On its right side a robot's wrist needs a hollow pivot that a drive shaft passes through.

Datum: the outer face of the wrist's lug, h = 0, outward positive. The lug has a 42 mm bore, 3.3 mm deep, which then narrows to 36, and four M4 threads at (±10, ±23.5) mm from the axis. The pivot turns in a ball bearing 60 × 78 × 10, held by the forearm between h = 6 and 16. Inside, an 8 mm shaft runs in two bearings 8 × 22 × 7, at h = 1 to 8 and 11 to 18, with a shaft seal 22 mm outside and 5 wide beyond them. A belt pulley turns from h = 25.5 outward.

The forearm's bearing puts up to 400 N across the pivot. A bevel mesh at the shaft's inner end adds 610 N at its peak. Grease inside, dust outside. Make 400 a year.

Everything here is concentric, so one turned piece in C45 carries all the seats. Steel lets the walls stay thin beside the screws.

A 3 mm spigot centres it in the 42 mm bore. The 60 mm seat follows, up to a 65 mm shoulder at h = 16 that locates the large bearing. All of these can be turned in one chucking with the inner bearing's bore. The outer bearing's bore is turned from the other end, with the 60 mm seat clocked to 0.01 mm first: the two bearings' middles lie only 10 mm apart, so an offset between their bores tilts the shaft.

The two small bearings sit in 21.99 mm bores, parted by a 3 mm rib of 18 mm bore at h = 8 to 11. The outer bore runs on to take the seal. The inner end opens to 36 mm like the lug.

The piece ends at h = 24, so the pulley clears it by 1.5 mm. Screw heads are sunk 7.5 mm, below that face. Their holes leave 2.2 mm of wall under the 60 mm seat.

The model, in FreeCAD:

```python
"""Trunnion. Z runs outward along the pivot's axis; the lug's outer face, h = 0, lies at Z = 60."""

import math
import FreeCAD as App
import Part
from FreeCAD import Vector

LEAD = 0.8  # lead-in chamfer of seats and spigots
TIGHT = 0.01  # off the bore that takes a bearing's outer ring, M7
CLEAR = {3: 3.4, 4: 4.5, 5: 5.5, 6: 6.6, 8: 9, 10: 11, 12: 13.5, 16: 18}
SINK = {3: 6.5, 4: 8, 5: 10, 6: 11, 8: 15, 10: 18, 12: 20, 16: 26}


def grid(u, v, at=(0, 0)):
    """The four corners of a rectangle u by v."""
    return [(at[0] + a * u / 2, at[1] + b * v / 2) for a, b in ((1, 1), (-1, 1), (-1, -1), (1, -1))]


def chamfered(corners):
    """Corners with each chamfer, written (u, v, -size), as two plain points."""
    out = []
    for k, corner in enumerate(corners):
        if len(corner) < 3:
            out.append(corner)
            continue
        for u, v, *_ in (corners[k - 1], corners[(k + 1) % len(corners)]):
            t = -corner[2] / math.hypot(u - corner[0], v - corner[1])
            out.append((corner[0] + t * (u - corner[0]), corner[1] + t * (v - corner[1])))
    return out


def spun(section):
    """A half section with corners (r, h) or (r, h, -chamfer), revolved about Z."""
    points = [Vector(r, 0, h) for r, h in chamfered(section)]
    face = Part.Face(Part.makePolygon(points + points[:1]))
    return face.revolve(Vector(0, 0, 0), Vector(0, 0, 1), 360)


def bolted(top, spots, m, depth, sunk):
    """Clearance holes for screws of size m, counterbored by sunk."""
    tools = []
    for x, y in spots:
        tools.append(Part.makeCylinder(CLEAR[m] / 2, depth + 2, Vector(x, y, top - depth - 1)))
        tools.append(Part.makeCylinder(SINK[m] / 2, sunk + 1, Vector(x, y, top - sunk)))
    return tools


BEARING_5 = (60, 78, 10)
BEARING_5_Y = -66
LUG_Y = -60
BEARING_608 = (8, 22, 7)
TRUNNION_PILOT = 42
TRUNNION_END = -84
TRUNNION_SCREWS = grid(20, 47)
SLIP = 0.01  # off the radius of a spigot that slides into an H7 seat

TRUNNION_BEARINGS = (61, 71)
TRUNNION_BORE = (BEARING_608[1] - TIGHT) / 2
TRUNNION = [
    (18, -LUG_Y - 3),
    (TRUNNION_PILOT / 2 - SLIP, -LUG_Y - 3, -0.5),
    (TRUNNION_PILOT / 2 - SLIP, -LUG_Y),
    (BEARING_5[0] / 2, -LUG_Y, -LEAD),
    (BEARING_5[0] / 2, BEARING_5[2] - BEARING_5_Y),
    (32.5, BEARING_5[2] - BEARING_5_Y),
    (32.5, -TRUNNION_END, -0.5),
    (TRUNNION_BORE, -TRUNNION_END, -0.4),
    (TRUNNION_BORE, TRUNNION_BEARINGS[1]),
    (9, TRUNNION_BEARINGS[1]),
    (9, TRUNNION_BEARINGS[0] + BEARING_608[2]),
    (TRUNNION_BORE, TRUNNION_BEARINGS[0] + BEARING_608[2]),
    (TRUNNION_BORE, TRUNNION_BEARINGS[0], -0.4),
    (18, TRUNNION_BEARINGS[0]),
]
TRUNNION_HOLES = bolted(-TRUNNION_END, TRUNNION_SCREWS, 4, LUG_Y - TRUNNION_END, 7.5)

result = spun(TRUNNION).cut(TRUNNION_HOLES)
Part.show(result)
```
